- Rear block of a spring balancer that swings between two cheeks. It passes the spring force into two pivot pins.
- Datum: pivot axis y, pull direction x, height z.
- Pins: 50.03 mm, pressed in, inner ends at y = ±138. Bearing centres are at ±242. A locking groove lies at ±168.
- Cheeks: the full height is free out to ±190. Beyond that, slots 94 mm high run on to ±220.
- Through it along x: two gas springs, 95 mm, at y = ±85, and a 40 mm pull rod at the centre in a 44 × 40 mm bush.
- Flat tension plates at z = ±65, 370 mm wide, with M12 holes at x = −25 and 35, y = ±160, and x = −20 and 30, y = 0.
- Sheet cover behind: oblong, 344 × 130 mm outside, 2 mm thick, M5 holes at x = −54, y = ±30.
- Load: 84 kN along x, shared by the pins.
- Indoors; 200 a year.

Everything here is bores that must line up, under 84 kN, so I mill the piece from one block of C45 and paint it.

- **Body:** 370 × 130 × 100 mm. The 96 mm spring holes leave 17 mm above and below.
- **Bosses:** 86 mm round, reaching y = ±216, 4 mm short of the ends of the cheeks' slots. They seat each pin over 78 mm and cut its overhang to 26 mm.
- **Pin pressure:** 42 kN per pin gives 11 MPa on average. The 65 mm lever to the seat's middle adds about 54, so the edge sees 65 MPa.
- **Pin bores:** 49.98 mm, 0.05 mm tight. They are blind and end 5 mm short of the spring holes. A 4 mm vent runs from the middle of each floor through to the spring hole and lets the air out. Without it, once a pin passes its lock hole, the last 25 mm of bore is shut, and 0.2 mm from home the air pushes back with about 20 kN.
- **Locks:** an M10 set screw from the top enters each pin's groove.
- **Rod:** a 42 mm way, opened to 44 mm over the front 40 mm for the bush.
- **Rear spigot:** 17 mm long and 0.4 mm smaller all round than the cover's inside, so the cover slides on.

The model, in build123d:

```python
"""Trunnion block."""

import math
from typing import NamedTuple
from build123d import *

LEAD = 1
CHEEK_OUT = -505
BALANCER_Y = -235
BALANCER_WIDTH = 370
BALANCER_HEIGHT = 130
TAIL_WIDTH = 344
TAIL_T = 2
TAIL_PLAY = 0.4
TIE_T = 15
BLOCK_BACK, BLOCK_FRONT, SPIGOT_BACK, HEAD_BACK, HEAD_FRONT = -45, 55, -62, 422, 482
SPRING_D = 95
SPRING_PITCH = 170
ROD_D = 40
BOSS_D, BOSS_REACH = 86, 216  # the trunnion block's bosses carry the pins up to the bearings
BEARINGS = {"6009": (45, 75, 16), "6013": (65, 100, 18), "6204": (20, 47, 14), "6205": (25, 52, 15), "6904": (20, 37, 9), "6909": (45, 68, 12), "16013": (65, 100, 11), "BS2-2210": (50, 90, 28), "BS2-2212": (60, 110, 34)}
THREADS = {3: (0.5, 3.4, 6.5), 4: (0.7, 4.5, 8), 5: (0.8, 5.5, 10), 6: (1, 6.6, 11), 8: (1.25, 9, 15), 10: (1.5, 11, 18), 12: (1.75, 13.5, 20), 16: (2, 17.5, 26), 20: (2.5, 22, 33)}


def frame(origin, z, x):
    return Location(Plane(origin, x_dir=x, z_dir=z))


def ahead(x, y=0, z=0):
    return frame((x, y, z), (1, 0, 0), (0, 1, 0))


def far(x, y, z):
    return frame((x, y, z), (0, 1, 0), (1, 0, 0))


def near(x, y, z):
    return frame((x, y, z), (0, -1, 0), (1, 0, 0))


def down(x, y, z):
    return frame((x, y, z), (0, 0, -1), (1, 0, 0))


def lift(z):
    return Pos(0, 0, z)


def polar(r, angle, x=0, y=0):
    return x + r * math.cos(math.radians(angle)), y + r * math.sin(math.radians(angle))


def rectangle(x0, x1, y0, y1, r=0):
    return (x0, y0, r), (x1, y0, r), (x1, y1, r), (x0, y1, r)


def closed(runs):
    """The face inside arcs (three points) and corners (one point), joined by straight lines."""
    edges = []
    for run, after in zip(runs, [*runs[1:], runs[0]]):
        if len(run) == 3:
            edges.append(Edge.make_three_point_arc(*run))
        if (after[0] - run[-1]).length > 1e-6:
            edges.append(Edge.make_line(run[-1], after[0]))
    face = Face(Wire(edges))
    return face if face.normal_at().Z > 0 else closed([run[::-1] for run in runs[::-1]])


def outline(corners):
    """A polygon; a corner's third number is its radius."""
    points, runs = [Vector(*c[:2]) for c in corners], []
    for k, corner in enumerate(corners):
        here, r = points[k], corner[2] if len(corner) > 2 else 0
        a, b = (points[k - 1] - here).normalized(), (points[(k + 1) % len(points)] - here).normalized()
        half = math.radians(a.get_angle(b)) / 2
        runs.append([here + a * (r / math.tan(half)), here + (a + b).normalized() * (r / math.sin(half) - r), here + b * (r / math.tan(half))] if r else [here])
    return closed(runs)


def belt(*circles, grow=0):
    """The outline that a belt takes round two circles (x, y, radius)."""
    (x0, y0, r0), (x1, y1, r1) = circles
    way, lean = math.degrees(math.atan2(y1 - y0, x1 - x0)), math.degrees(math.acos((r0 - r1) / math.hypot(x1 - x0, y1 - y0)))
    return closed([[Vector(*polar(r0 + grow, way + a, x0, y0)) for a in (lean, 180, -lean)], [Vector(*polar(r1 + grow, way + a, x1, y1)) for a in (-lean, 0, lean)]])


def barrel(at, d, z0, z1, d1=None, mode=Mode.ADD):
    """A cylinder along the z of a frame, or a cone that ends at d1."""
    with Locations(at * lift(z0)):
        if d1 is None:
            Cylinder(d / 2, z1 - z0, align=(Align.CENTER, Align.CENTER, Align.MIN), mode=mode)
        else:
            Cone(d / 2, d1 / 2, z1 - z0, align=(Align.CENTER, Align.CENTER, Align.MIN), mode=mode)


def prism(at, shape, z0, z1, draft=0, mode=Mode.ADD):
    """An outline extruded along the z of a frame; with draft it narrows from z0 to z1."""
    solid = extrude(shape if isinstance(shape, Face) else outline(shape), abs(z1 - z0), taper=draft, mode=Mode.PRIVATE)
    add((solid if z1 > z0 else solid.mirror(Plane.XY)).moved(at * lift(z0)), mode=mode)


class Seat(NamedTuple):
    """A round machined seat or face: all inside d goes, from the height top down to the frame. Inside cored it is open as cast.
    A fit has a lead-in chamfer at its mouth, which lies spare under top."""

    at: Location
    d: float
    top: float
    cored: float = 0
    fit: bool = False
    spare: float = 0


def machine(seats):
    tools = []
    for at, d, top, _, fit, spare in seats:
        mouth = [(d / 2, top - spare - LEAD), (d / 2 + LEAD + spare, top)] if fit else [(d / 2, top)]
        tools.append(Solid.revolve(outline([(0, 0), (d / 2, 0), *mouth, (0, top)]).moved(near(0, 0, 0)), 360, Axis.Z).moved(at))
    add(tools, mode=Mode.SUBTRACT)


class Drilled(NamedTuple):
    """A hole that goes down from a frame: plain, tapped, countersunk, flat-bottomed or reamed."""

    at: Location
    d: float
    depth: float
    tap: int = 0
    thread: float = 0
    sink: float = 0
    kind: str = "drill"


def tapped(at, m, thread, depth=None):
    pitch = THREADS[m][0]
    return Drilled(at, round(m - pitch + 0.001, 1), depth or thread + 3 * pitch, m, thread)


def drill(holes):
    tools = []
    for hole in holes:
        wall = [(hole.tap / 2, 0), (hole.tap / 2, -hole.thread)] if hole.tap else [(hole.sink / 2, 0), (hole.d / 2, (hole.d - hole.sink) / 2)] if hole.sink else [(hole.d / 2, 0)]
        if hole.thread < hole.depth:
            wall += [*([(hole.d / 2, -hole.thread)] if hole.tap else []), (hole.d / 2, -hole.depth)]
        tools.append(Solid.revolve(outline([(0, 0.5), (wall[0][0], 0.5), *wall, (0, -hole.depth)]).moved(near(0, 0, 0)), 360, Axis.Z).moved(hole.at))
    add(tools, mode=Mode.SUBTRACT)


class Screws(NamedTuple):
    """A set of screws. The frame lies in the joint and looks toward the heads; grip is what they clamp, sunk the depth of their counterbores."""

    m: int
    length: int
    grip: float
    at: Location
    spots: tuple
    sunk: float = 0
    head: str = "ISO4762"

    def moved(self, place):
        return self._replace(at=place * self.at)

    def within(self, place):
        return self.moved(place.inverse())

    def frames(self, z=0):
        return [self.at * Pos(x, y, z) for x, y in self.spots]

    def clear(self, past=0):
        _, hole, bore = THREADS[self.m]
        through = [Drilled(at, hole, self.grip + self.sunk + past, sink=2.24 * self.m * (self.head == "ISO10642")) for at in self.frames(self.grip + self.sunk)]
        return through + [Drilled(at, bore, self.sunk, kind="flat") for at in self.frames(self.grip + self.sunk) if self.sunk]

    def tapped(self, through=None):
        return [tapped(at, self.m, through or math.ceil(self.length - self.grip + 2 * THREADS[self.m][0]), through) for at in self.frames()]


HERE = Location()
TIE_SCREWS = Screws(12, 35, TIE_T, HERE, (*((x, y) for x in (-25, 35) for y in (-160, 160)), *((x, 0) for x in (-20, 30)), *(((HEAD_BACK + HEAD_FRONT) / 2, y) for y in (-160, -108, -62, 62, 108, 160))), head="ISO10642")
TIES = [lift(BALANCER_HEIGHT / 2), down(0, 0, -BALANCER_HEIGHT / 2)]
SPRINGS = [ahead(HEAD_BACK, y) * Rot(0, 0, 90) for y in (-SPRING_PITCH / 2, SPRING_PITCH / 2)]
TAIL_SCREWS = [Screws(5, 10, TAIL_T, tie * lift(-TAIL_T), tuple((SPIGOT_BACK + 8, y) for y in (-30, 30)), head="ISO7380") for tie in TIES]
PIVOT_END = 132
PIVOT_BEARING = BEARINGS["BS2-2210"]
PIN_SEAT, PIN_GROOVE, PIN_NECK, LOCK_SCREW = PIVOT_BEARING[0] - 0.02, 102, (42, 10.4), (10, 20)  # the groove's middle, from the cheek's outer face; its diameter and width


def lock_hole(axis, r):
    """The set screw's hole, from the radius r in to a pin; the frame lies on the pin's axis and looks outward."""
    m, length = LOCK_SCREW
    top = PIN_NECK[0] / 2 + length + 1
    return [Drilled(axis * lift(r), THREADS[m][1], r - top), tapped(axis * lift(top), m, length, length)]


BUSH, BUSH_LENGTH, ROD_WAY, SPRING_WAY = 44, 40, ROD_D + 2, SPRING_D + 1
BLOCK_FACE = rectangle(-BALANCER_WIDTH / 2, BALANCER_WIDTH / 2, -BALANCER_HEIGHT / 2, BALANCER_HEIGHT / 2)


def oblong(inset=0):
    r = BALANCER_HEIGHT / 2
    return belt((r - TAIL_WIDTH / 2, 0, r - inset), (TAIL_WIDTH / 2 - r, 0, r - inset))


def tie_holes(x0, x1):
    return [hole for tie in TIES for hole in TIE_SCREWS.moved(tie).tapped() if x0 < hole.at.position.X < x1]


TRUNNION_BORES = [Seat(side(0, way * (BALANCER_Y - CHEEK_OUT - PIVOT_END), 0), PIN_SEAT, PIVOT_END - BALANCER_Y + CHEEK_OUT + BOSS_REACH, 0, True) for side, way in ((near, -1), (far, 1))]
TRUNNION_LOCKS = [Pos(0, way * (BALANCER_Y - CHEEK_OUT - PIN_GROOVE)) for way in (-1, 1)]
TRUNNION_VENTS = [Drilled(seat.at, 4, 6) for seat in TRUNNION_BORES]  # through each bore's floor to the spring hole, to let the air out ahead of the pin
BLOCK_BORES = [Seat(ahead(BLOCK_FRONT - BUSH_LENGTH), BUSH, BUSH_LENGTH, 0, True), *(Seat(ahead(SPIGOT_BACK, at.position.Y), SPRING_WAY, BLOCK_FRONT - SPIGOT_BACK) for at in SPRINGS)]
BLOCK_HOLES = [*tie_holes(BLOCK_BACK, BLOCK_FRONT), *(hole for screws in TAIL_SCREWS for hole in screws.tapped()), *(hole for at in TRUNNION_LOCKS for hole in lock_hole(at, BALANCER_HEIGHT / 2))]

with BuildPart() as block:
    prism(ahead(0), BLOCK_FACE, BLOCK_BACK, BLOCK_FRONT)
    prism(ahead(0), oblong(TAIL_T + TAIL_PLAY), SPIGOT_BACK, BLOCK_BACK)
    barrel(far(0, 0, 0), BOSS_D, -BOSS_REACH, BOSS_REACH)
    barrel(ahead(0), ROD_WAY, SPIGOT_BACK, BLOCK_FRONT, mode=Mode.SUBTRACT)
    machine(TRUNNION_BORES + BLOCK_BORES)
    drill(BLOCK_HOLES + TRUNNION_VENTS)

result = block.part
```
